- Carries a glass code disc on the tail of a servo motor's shaft. Datum: encoder seat on the rear bracket; heights count away from the motor.
- Shaft tail: 7.99 mm across, ends at height 8.0. A flat, 3.6 mm from the axis, runs from height 2 to the end.
- Disc: 35 mm across, 11 mm bore, 1 mm thick, 2.3 g. Its top must run at height 8.3, only 0.3 mm from a fixed slit, so the height is set at assembly.
- The disc's track is centred to 0.01 mm before its glue cures.
- A fixed cup surrounds the foot with a 17 mm bore up to height 1.5. A 1.5 mm hexagon key reaches in from the side at height 4.5.
- Up to 116,000 rad/s² and 5000 rpm.
- 20,000 of them a year.

The disc may not wobble, so bore, boss and disc seat are turned in one chucking, in 6061-T6, which is light and cuts quickly.

The 8 mm bore slides on the tail until the disc's height is right. An M3 set screw at height 4.5 then locks the hub on the shaft's flat, which also fixes its angle.

The seat lies at height 7.3. A 10.8 mm boss enters the disc's 11 mm bore and leaves 0.1 mm each way for centring. A ring groove and a cross groove in the seat, 0.3 mm deep, let air and spare glue out, so that the glass lies flat.

The disc's inertia is 3.9e-7 kg m², so the worst acceleration asks 0.045 N m of the glue, about 0.1 MPa.

The outside is 16 mm: 0.5 mm clear of the cup all round, with 4 mm of wall for the screw's thread.

CAD program (CadQuery, mm):

```python
"""Encoder hub. The ring groove and the cross groove let air and spare glue out from under the disc. The set screw lies on +X."""

import cadquery as cq

LEAD_IN = 0.4
TAIL_D = 8
BASE_H = 10.5
SLIT_T = 0.4
RECEIVER_H = 1.5
DISC_BORE = 11
DISC_T = 1
DISC_PLAY = 0.2
OPTIC_GAP = 0.3  # wider than the rotor's end play, and set by sliding the hub on the tail
DISC_AT = BASE_H - RECEIVER_H - SLIT_T - OPTIC_GAP - DISC_T
HUB_D = 16
HUB_FOOT = 0.5
HUB_BOSS_H = 0.8
SET_SCREW_AT = 4.5
GLUE_RING_R, GLUE_GROOVE_W, GLUE_GROOVE_DEPTH = 6.7, 1, 0.3

r, boss, bore, top = HUB_D / 2, (DISC_BORE - DISC_PLAY) / 2, TAIL_D / 2, DISC_AT + HUB_BOSS_H
hub = (
    cq.Workplane("XZ")
    .polyline([
        (bore + LEAD_IN, HUB_FOOT),
        (r, HUB_FOOT),
        (r, DISC_AT),
        (boss, DISC_AT),
        (boss, top - 0.3),
        (boss - 0.3, top),
        (bore, top),
        (bore, HUB_FOOT + LEAD_IN),
    ])
    .close()
    .revolve(360, (0, 0, 0), (0, 1, 0))
)

disc_seat = cq.Workplane("XY", origin=(0, 0, DISC_AT))
grooves = (
    disc_seat.circle(GLUE_RING_R + GLUE_GROOVE_W / 2).extrude(-GLUE_GROOVE_DEPTH)
    .union(disc_seat.rect(GLUE_GROOVE_W, HUB_D + 2).extrude(-GLUE_GROOVE_DEPTH))
    .cut(disc_seat.circle(GLUE_RING_R - GLUE_GROOVE_W / 2).extrude(-GLUE_GROOVE_DEPTH))
)
set_screw = cq.Workplane("YZ", origin=(0, 0, SET_SCREW_AT)).circle(3 / 2).extrude(HUB_D)

result = hub.cut(grooves).cut(set_screw)
```
